- Front wall of a tailstock pedestal. It holds the bearing housing of a free-turning faceplate.
- Datum: the turning axis at the plate's front face.
- It is welded in between side plates 426 mm apart, under a top plate at +268 mm and on a front plate that ends at −480 mm.
- Bearing housing: spigot 199.85 mm, flange 260 mm on the front, six M12 screws on a 230 mm circle.
- An earth brush holder, 44 mm across, comes from inside at 175 mm above the axis. It has three M5 screws on a 60 mm circle.
- A sheet guard is held in front by four M6 screws on a 490 mm circle.
- Load: 9.8 kN down, 378 mm in front of the plate.
- 12 a year.

The load tilts the housing with 9.8 kN × 378 mm = 3.7 kN m. On six screws at 115 mm radius the worst one sees 3,700 / (3 × 0.115) = 10.7 kN, which M12 carries easily in steel threads.

A thick plate gives those threads and a long seat. It is S235, plasma-cut from 30 mm and ground to 29 mm, so the housing's flange lies flat. The 200 mm bore is milled and runs through the full thickness, with 0.15 mm of play on the spigot.

The M12 and M6 holes are tapped right through. The brush holder's M5 threads are blind and open to the inside, because the brush is changed from there. Its 44 mm hole stays 23 mm clear of the housing's flange.

The part in FreeCAD (millimetres):

```python
"""Tail bearing plate. The origin lies on the turning axis at the inner face; y is up, and the front face, the brief's datum, is at z = 29."""

import math
import FreeCAD as App
import Part
from FreeCAD import Vector

LEAD_IN = 0.5
GRIND = 0.5  # off each face of a ground plate
PLATE = 12
GROUND_30 = 30 - 2 * GRIND
PITCH = {3: 0.5, 4: 0.7, 5: 0.8, 6: 1, 8: 1.25, 10: 1.5, 12: 1.75, 14: 1, 16: 2, 20: 2.5, 22: 1, 24: 3, 32: 1.5}
TAP_DRILL = {3: 2.5, 4: 3.3, 5: 4.2, 6: 5, 8: 6.8, 10: 8.5, 12: 10.2, 14: 13, 16: 14, 20: 17.5, 24: 21}
AXIS_Z = 1360
PEDESTAL = 450
PEDESTAL_TOP = 1640
INNER_W, BEARING_PLATE_Z = PEDESTAL - 2 * PLATE, 880
CARTRIDGE_D = 200
CARTRIDGE_PCD = 230
GUARD_PCD = 490
BRUSH_RISE = (90, 175)
HOLDER_D = 44
Z = Vector(0, 0, 1)


def polar(radius, degrees):
    return radius * math.cos(math.radians(degrees)), radius * math.sin(math.radians(degrees))


def circle_of(pcd, count, z=0, start=None):
    start = 180 / count if start is None else start
    return [Vector(*polar(pcd / 2, start + 360 * k / count), z) for k in range(count)]


def turned(profile):
    """Revolves corners (diameter, z) about z."""
    corners = [Vector(d / 2, 0, z) for d, z in profile]
    face = Part.Face(Part.makePolygon(corners + corners[:1]))
    return face.revolve(Vector(0, 0, 0), Z, 360)


def tapped(points, screw, depth, way=Vector(0, 0, -1)):
    return [Part.makeCylinder(screw / 2, depth, p, way) for p in points]


def blind(points, screw, depth, way=Vector(0, 0, -1)):
    drilled = [Part.makeCylinder(TAP_DRILL[screw] / 2, depth + 3 * PITCH[screw], p, way) for p in points]
    return [d.fuse(t) for d, t in zip(drilled, tapped(points, screw, depth, way))]


def holder_threads(rise):
    return blind([p + Vector(0, rise, 0) for p in circle_of(60, 3, 0, 90)], 5, 12, Z)


GUARD_THREADS = tapped(circle_of(GUARD_PCD, 4, GROUND_30), 6, GROUND_30)
TAIL_PLATE_HOLES = tapped(circle_of(CARTRIDGE_PCD, 6, GROUND_30, 0), 12, GROUND_30) + holder_threads(BRUSH_RISE[1])
TAIL_PLATE_BORES = [
    turned([
        (0, 0),
        (CARTRIDGE_D, 0),
        (CARTRIDGE_D, GROUND_30 - LEAD_IN),
        (CARTRIDGE_D + 2 * LEAD_IN, GROUND_30),
        (0, GROUND_30),
    ]),
    Part.makeCylinder(HOLDER_D / 2, GROUND_30, Vector(0, BRUSH_RISE[1], 0)),
]
BEARING_PLATE_Y = (BEARING_PLATE_Z - AXIS_Z, PEDESTAL_TOP - PLATE - AXIS_Z)

piece = Part.makeBox(
    INNER_W,
    BEARING_PLATE_Y[1] - BEARING_PLATE_Y[0],
    GROUND_30,
    Vector(-INNER_W / 2, BEARING_PLATE_Y[0], 0),
)
for tool in TAIL_PLATE_BORES + GUARD_THREADS + TAIL_PLATE_HOLES:
    piece = piece.cut(tool)

result = piece.removeSplitter()
Part.show(result)
```
